In a DNA-testing instrument a motor raises a heating unit by 24 mm to clamp a sample plate. Design the fixed crosspiece that carries this lift between two 2 mm steel walls, 210 mm apart.

- Motor: hangs below, in the middle. 42.3 mm square, centring boss 22 x 2 mm, M3 threads 4.5 mm deep on a 31 mm square. Its 8 mm lead screw ends 50 mm above the mounting face.
- Guides: two shoulder screws, 10 mm with M8 x 13 threads, stand upright 90 mm to each side of the motor axis. The moving plate slides on them, so they must be accurately placed.
- The moving plate comes to rest on the crosspiece. Its nut then hangs below that rest face: a 22 mm flange by 0.5 mm, a 10.2 mm body by 2 mm. Raised, the nut's top is 37 mm above the face.
- Thrust on the motor: 200 N at most.
- Dry indoor air.
- 1,200 a year.

All the clamping thrust passes from the motor through this piece into the walls, and the guide screws must stand true to the motor axis. A plate milled from 6061-T6 does both.

It is 210 x 60 mm and 8 mm thick. The weakest section is at the motor bore, where 34 mm of width remains: 200 x 210 / 4 / (34 x 8² / 6) = 29 MPa, low for this alloy. With 8 mm below the rest face, the lead screw still reaches 5 mm past the raised nut.

A 22.1 mm bore centres the motor's boss. Above it, a recess 26 mm wide and 3 mm deep clears the hanging nut's flange by 2 mm all round. The motor screws' heads sit in 6.5 mm counterbores, below the top face.

The M8 holes for the guides run right through, placed within 0.05 mm. Each end has two M4 threads, 10 mm deep and 36 mm apart, for screws through the wall.

The model, in OpenSCAD:

```openscad
// Lift bed.

$fn = 96;

SHEET = 2;
BAY_Y = 105;
BED_W = 60;
BED_T = 8;
BED_HOLES = 18;
PILLAR_Y = 90;
MOTOR_HOLES = 31;
PILOT_D = 22.1;
NUT_RELIEF_D = 26;
NUT_RELIEF_H = 3;
BED_TAP = 10;
WALL_Y = BAY_Y + SHEET;
BOTH = [-1, 1];
eps = 0.01;

// A rectangle with corners of radius r, extruded from z = 0.
module pad(w, l, h, r) {
    linear_extrude(h)
        offset(r)
            square([w - 2 * r, l - 2 * r], center = true);
}

// A hole from z0 up through the top of the bed.
module top_hole(d, z0 = -eps) {
    translate([0, 0, z0])
        cylinder(d = d, h = BED_T + eps - z0);
}

module at_motor_screws() {
    for (x = BOTH, y = BOTH)
        translate([x * MOTOR_HOLES / 2, y * MOTOR_HOLES / 2, 0])
            children();
}

// Places on the outer faces of the side walls, with z pointing into the bed.
module at_bed_screws() {
    for (side = BOTH, e = BOTH)
        translate([e * BED_HOLES, side * WALL_Y, BED_T / 2])
            rotate([side * 90, 0, 0])
                children();
}

difference() {
    pad(BED_W, 2 * BAY_Y, BED_T, 2);

    top_hole(PILOT_D);  // NEMA 17 pilot
    top_hole(NUT_RELIEF_D, BED_T - NUT_RELIEF_H);

    at_motor_screws() {
        top_hole(3.4);
        top_hole(6.5, 2 * SHEET);
    }

    for (side = BOTH)
        translate([0, side * PILLAR_Y, 0])
            top_hole(8);

    at_bed_screws() {
        cylinder(d = 4, h = SHEET + BED_TAP);
        cylinder(d = 3.3, h = SHEET + BED_TAP + 3);
    }
}
```
